The spindle links both door levers and works the latch between them. Distances run from the front face of the outside drive plate, toward the room.

- Outside drive plate: 2.5 mm thick with an 8.1 mm square hole. The spindle stays fixed in it.
- Latch hub: 8.1 mm square hole, near the middle of the door, sliding.
- Inside drive plate: the same hole, at 26.1 to 28.6 mm in a 35 mm door and 36.1 to 38.6 mm in a 45 mm door, sliding on blind.
- A 4 x 1.5 mm lock strip turns freely along the axis. Its 7 mm wide shoulders must not pass the front end.
- A 10 mm spring presses on the front end with up to 10 N. The part ahead of it comes to within 1.5 mm of the plate.
- Torque 14 N m. 100,000 a year.

The strip has to turn inside, so the spindle is a tube: 8 mm square steel S355 with 1.5 mm walls, sawn to length and zinc plated. The 5 mm square bore clears the strip's 4.3 mm diagonal and stops its 7 mm shoulders. Torsion gives 14,000 / (2 x 6.5² x 1.5) = 110 MPa; where a plate bears I estimate 340, near the 355 yield.

To fix it without a further piece, one press stroke upsets the tube on both sides of the drive plate and fills the plate's hole. The front head is 10.1 mm square and 0.8 mm thick. It doubles as the spring's seat and stays clear of the part ahead.

The same stroke points the free end with a 0.45 mm lead, to find the holes blind. That end is 40.8 mm from the datum, so the full section passes the inside plate by 1.7 mm in the thickest door.

The model, in CadQuery:

```python
"""Spindle. Square tube, upset on both sides of the drive plate and pointed in the same stroke; its head seats the cam spring."""

import cadquery as cq

play = 0.1
boss_top = 15
drive_t = 2.5
spindle_w, spindle_wall, spindle_r, spindle_end, spindle_lead = 8, 1.5, 0.5, 56, 0.45  # 8 mm square spindle
stake_h, stake_lip = 0.8, 1  # staked heads
drive_z = boss_top + 2 * play
square_hole = spindle_w + play

bore = spindle_w - 2 * spindle_wall
spindle = (
    cq.Workplane("XY")
    .rect(spindle_w, spindle_w)
    .extrude(spindle_end - drive_z)
    .edges("|Z")
    .fillet(spindle_r)
    .faces(">Z")
    .edges()
    .chamfer(spindle_lead)
)
for z, height, lip in ((-stake_h, stake_h, stake_lip), (0, drive_t, 0), (drive_t, stake_h, stake_lip / 2)):
    collar = (
        cq.Workplane("XY", origin=(0, 0, z))
        .rect(square_hole + 2 * lip, square_hole + 2 * lip)
        .extrude(height)
        .edges("|Z")
        .fillet(spindle_r + lip)
    )
    spindle = spindle.union(collar)

result = spindle.cut(cq.Workplane("XY").rect(bore, bore).extrude(spindle_end, both=True))
```
